- Closes one end of a gantry bridge's carriage, a box tube, and meets the rubber buffer at the end of travel.
- Datum: the box's axis. The box is 100 wide and 280 high, with corner radius 12.
- The buffer is 63 in diameter. Its axis lies 67 to the side of the datum and 82 below it, parallel to the travel.
- A gear rack runs along the track, from 88 to 118 to the same side. Its top is 110 below the datum, and nothing may touch it.
- Buffer force: up to 25 kN.
- Two of the four corners are mirror images of the others.
- 16 a year, for a dry, dusty hall.

Most of the buffer lies beside the box, so a plain end plate would be hit on its edge. I let the plate grow an ear, 48 wide and 70 high, which covers the buffer to within 0.5 mm of its side. The ear's lower edge is 105 below the axis and so passes 5 mm above the rack; the lowest 8.5 mm of the buffer's outer part meet nothing.

The part of the buffer outside the box bends the ear with an effective lever of 18 mm. With 12 mm of S355 that gives 25 kN x 18 / (70 x 12² / 6) = 268 MPa, below the yield of 355.

Cap and ear are one laser-cut plate, so the buffer's force doesn't pass through a weld between them. Nothing on the plate is one-sided. Turned over, it fits the opposite hand, and one drawing serves all four corners. The ear's corners have 5 mm radii.

The part in FreeCAD (millimetres):

```python
"""Carriage cap. Its ear passes over the rack, and meets the buffer."""

import FreeCAD as App
import Part
from FreeCAD import Vector

GIRDER = (100, 280, 6)
BRIDGE_BOTTOM = 2620
BRIDGE_Z = BRIDGE_BOTTOM + GIRDER[1] / 2
STRIKER, STRIKER_Z = (48, 70, 12), 2690  # an ear of each carriage cap


def upright_edges(shape):
    return [e for e in shape.Edges if abs(e.CenterOfMass.z - STRIKER[2] / 2) < 0.01]


piece = Part.makeBox(GIRDER[0], GIRDER[1], STRIKER[2], Vector(-GIRDER[0] / 2, -GIRDER[1] / 2, 0))
piece = piece.makeFillet(2 * GIRDER[2], upright_edges(piece))

ear_y = STRIKER_Z - BRIDGE_Z
ear = Part.makeBox(*STRIKER, Vector(GIRDER[0] / 2, ear_y - STRIKER[1] / 2, 0))
piece = piece.fuse(ear).removeSplitter()

# the ear's outer corners and its roots
corners = [e for e in upright_edges(piece) if abs(e.CenterOfMass.y - ear_y) < STRIKER[1] / 2 + 1]
piece = piece.makeFillet(5, corners)

result = piece
Part.show(result)
```
